- A fixed pulley tube stands in each far corner of a printer's motion stage. This part lifts it to the height of the moving tubes, so that the belts run level.
- Height from the side plate's top to the tube's underside: 12 mm.
- Datum: the centre of the screw pattern. Four no. 6 screws, 3.5 mm thick, pass through at x = ±14, y = ±14 mm. They clamp with about 500 N each.
- Two 3 mm pins pass through at x = ±18, y = 0. They run from the plate into the tube and fix the tube's place.
- The tube's floor is 50.8 mm wide in x and reaches from y = -20 to 39 mm.
- The belts pull the tube sideways with up to 170 N in each direction, at their idlers' axle at x = 0, y = 30.5 mm. The axle's nut, 15 mm across, hangs about 9 mm below the tube's floor.
- Warm air, up to 50 °C.
- Two a year.

This is a spacer in compression, and the belts' pull must cross it by friction. The pins only set the tube's place. They stand free over the riser's 12 mm, and without friction the worse one would take 244 N, which bends it with about 1,100 N/mm², more than a plain steel pin bears. So the riser is aluminium 6061-T6, faced to 12 mm and drilled. For two pieces, printing in ABS would save that work, and ABS keeps its shape at 50 °C, but it settles under the screws and they lose their clamp.

The outline is 50 × 40 mm with 3 mm corners, under nearly the full width of the tube. After the holes about 1,900 mm² is left, so four screws at 1,000 N load it with roughly 2 N/mm². Aluminium bears that at 50 °C without settling.

The belts' pull sets the clamp. 170 N in both x and y make 240 N, or 60 N a screw, and the twist of 170 N × 30.5 mm adds 65 N at the worst screw. That is 125 N, where the brief's 500 N at a friction of 0.2 holds 100 N, in aluminium too. So I ask the stage's designer to have these screws tightened to 1,000 N each, about 0.7 N m, in place of the 500 N. Each then holds 200 N, and is itself stretched with about 170 N/mm², which a steel screw bears.

Screw holes are 4.5 mm and pin holes 3.4 mm. Both are loose on purpose: if the riser gripped a pin, an error in its holes would push the tube off its place.

The model, in FreeCAD:

```python
"""Corner riser, of aluminium 6061-T6. Lifts a corner tube as high as a rail and block lift a moving one."""

import FreeCAD as App
import Part
from FreeCAD import Vector

INCH = 25.4
SIDES = (1, -1)  # either way from the centre
M3_CLEAR = 3.4
PROFILE = 40
PLATE_T = INCH / 4
PLATE_TOP = PROFILE + PLATE_T
SEAT_DEEP = 1
DOWEL_SPAN = 36
BLOCK_W = 40
BLOCK_H = 14
BLOCK_ACROSS = 28
Y_BLOCK_ALONG = 28
Y_RAIL_Z = PLATE_TOP - SEAT_DEEP
REGISTER = 1  # step under a moving tube, whose shoulder lies against the block's side
TUBE_Z = Y_RAIL_Z + BLOCK_H - REGISTER
CORNER_HOLE = 4.5
RISER_L, RISER_R, RISER_H = 50, 3, TUBE_Z - PLATE_TOP


def square(along, across):
    """The corners of a hole pattern."""
    return [(i * along / 2, j * across / 2) for i in SIDES for j in SIDES]


TUBE_HOLES = square(Y_BLOCK_ALONG, BLOCK_ACROSS)
DOWEL_HOLES = [(s * DOWEL_SPAN / 2, 0) for s in SIDES]


def hole(x, y, diameter):
    """A cutter that goes right through the riser."""
    return Part.makeCylinder(diameter / 2, RISER_H + 2, Vector(x, y, -1))


riser = Part.makeBox(RISER_L, BLOCK_W, RISER_H, Vector(-RISER_L / 2, -BLOCK_W / 2, 0))
riser = riser.makeFillet(RISER_R, [e for e in riser.Edges if e.BoundBox.ZLength > RISER_H / 2])
holes = [hole(x, y, CORNER_HOLE) for x, y in TUBE_HOLES]
holes += [hole(x, y, M3_CLEAR) for x, y in DOWEL_HOLES]
riser = riser.cut(holes)

result = riser
Part.show(result)
```
